This part joins a fan's upright steel column, 34 mm outside, to its plastic base, and must take a tipping moment of 7.7 N m. With the base's seat as zero, it stands in a round well 124.8 mm across and 11 mm deep with a 47 mm opening in its floor, held by four 3.5 mm screws from below on a 48 mm radius; the column ends 17 mm below the seat and takes a 3.5 mm cross screw from each side at 10 mm below. A trim ring 48 mm across is let into the top round the column, a 5.8 mm cable runs down the middle, and 100,000 are made a year.

The foot is a socket for the column and a wide flange in one moulding of flame-retardant ABS, since mains wiring lies beneath.

The socket hangs through the base's opening and holds the column over 30 mm. Its bore is 34.2 mm at the floor and opens slightly upward for draft. The floor has a 16 mm hole for the cable. Two slides form the cross holes, with flat seats for the screw heads.

The flange is 124 mm across and fills the well. Tipping about its edge, the two far screws act at about 96 mm, so each carries 7.7 / 0.096 / 2 = 40 N. Eight ribs 1.8 mm thick tie socket to skirt, and four of them run through the screw bosses. The top is only a shell, 2 to 3.2 mm thick and 1.7 mm over the screw holes, so that it cools evenly. A recess 1 mm deep takes the trim ring.

The part in FreeCAD (millimetres):

```python
"""Column foot; z points up, and the base's seat is at z = 45."""

from math import cos, radians, sin, tan

import FreeCAD as App
import Part
from FreeCAD import Vector

DRAFT = 0.5
WALL = 2.4
PILOT = {2.2: 1.7, 2.9: 2.3, 3.5: 2.8, 4.2: 3.3}  # holes for tapping screws


def polar(r, angle):
    return r * cos(radians(angle)), r * sin(radians(angle))


def around(r, count, start=0):
    return [polar(r, start + 360 * k / count) for k in range(count)]


FLANGE_R, FLANGE_SEAT, FOOT_TOP, RING_D = 62, 45, 59, 48
FOOT_SCREWS = around(48, 4, 45)
COLUMN_D = 34
COLUMN_BOTTOM = 28
COLUMN_SCREW_Z, COLUMN_SCREW_R = 35, 19.2
PASSAGE_D = 16


def turn(profile):
    """Revolves a profile of (r, z) about Z."""
    points = [Vector(r, 0, z) for r, z in profile]
    face = Part.Face(Part.makePolygon(points + points[:1]))
    return face.revolve(Vector(0, 0, 0), Vector(0, 0, 1), 360)


def boss(spots, d, tip, root, draft=DRAFT):
    """Round bosses, d across at the tip and wider by the draft toward the root."""
    height = abs(root - tip)
    wide = d / 2 + height * tan(radians(draft))
    return [
        Part.makeCone(d / 2, wide, height, Vector(x, y, tip), Vector(0, 0, root - tip))
        for x, y in spots
    ]


def pilot(spots, screw_d, floor, mouth):
    """Cored holes for tapping screws."""
    return boss(spots, PILOT[screw_d] - 0.1, floor, mouth)


def ribs(count, inner, outer, t, root, tip, draft=DRAFT):
    """Drafted radial ribs, t thick at the root."""
    inset = abs(tip - root) * tan(radians(draft))
    sections = []
    for z, d in (root, 0), (tip, inset):
        x1, x2, y = inner + d, outer - d, t / 2 - d
        sections.append(Part.makePolygon([
            Vector(x1, -y, z),
            Vector(x2, -y, z),
            Vector(x2, y, z),
            Vector(x1, y, z),
            Vector(x1, -y, z),
        ]))
    rib = Part.makeLoft(sections, True, True)
    return [
        rib.rotated(Vector(0, 0, 0), Vector(0, 0, 1), 360 * k / count)
        for k in range(count)
    ]


r, socket, under = FLANGE_R, COLUMN_D / 2 + 0.1, COLUMN_BOTTOM - WALL
foot = turn([
    (PASSAGE_D / 2, under),
    (socket + 2.3, under),
    (socket + 2.6, FOOT_TOP - 3),
    (r - 2.6, FOOT_TOP - 4.6),
    (r - 2.4, FLANGE_SEAT),
    (r, FLANGE_SEAT),
    (r - 0.3, FOOT_TOP - 2),
    (RING_D / 2 + 0.05, FOOT_TOP),
    (RING_D / 2 + 0.05, FOOT_TOP - 1),
    (socket + 0.3, FOOT_TOP - 1),
    (socket, COLUMN_BOTTOM),
    (PASSAGE_D / 2, COLUMN_BOTTOM),
])
rim = [
    e for e in foot.Edges
    if isinstance(e.Curve, Part.Circle) and abs(e.CenterOfMass.z - (FOOT_TOP - 2)) < 0.1
]
foot = foot.makeFillet(1.5, rim)

foot = foot.fuse(
    ribs(8, socket + 1.5, r - 1.5, 1.8, FOOT_TOP - 2.8, FLANGE_SEAT)
    + boss(FOOT_SCREWS, 7.5, FLANGE_SEAT, FOOT_TOP - 2.5)
).removeSplitter()

holes = pilot(FOOT_SCREWS, 3.5, FOOT_TOP - 3, FLANGE_SEAT)
holes.append(Part.makeCylinder(3.8 / 2, 50, Vector(-25, 0, COLUMN_SCREW_Z), Vector(1, 0, 0)))
for side in 1, -1:
    holes.append(Part.makeCylinder(
        7.2 / 2,
        25 - COLUMN_SCREW_R,
        Vector(side * COLUMN_SCREW_R, 0, COLUMN_SCREW_Z),
        Vector(side, 0, 0),
    ))
foot = foot.cut(holes).removeSplitter()

result = foot
Part.show(result)
```
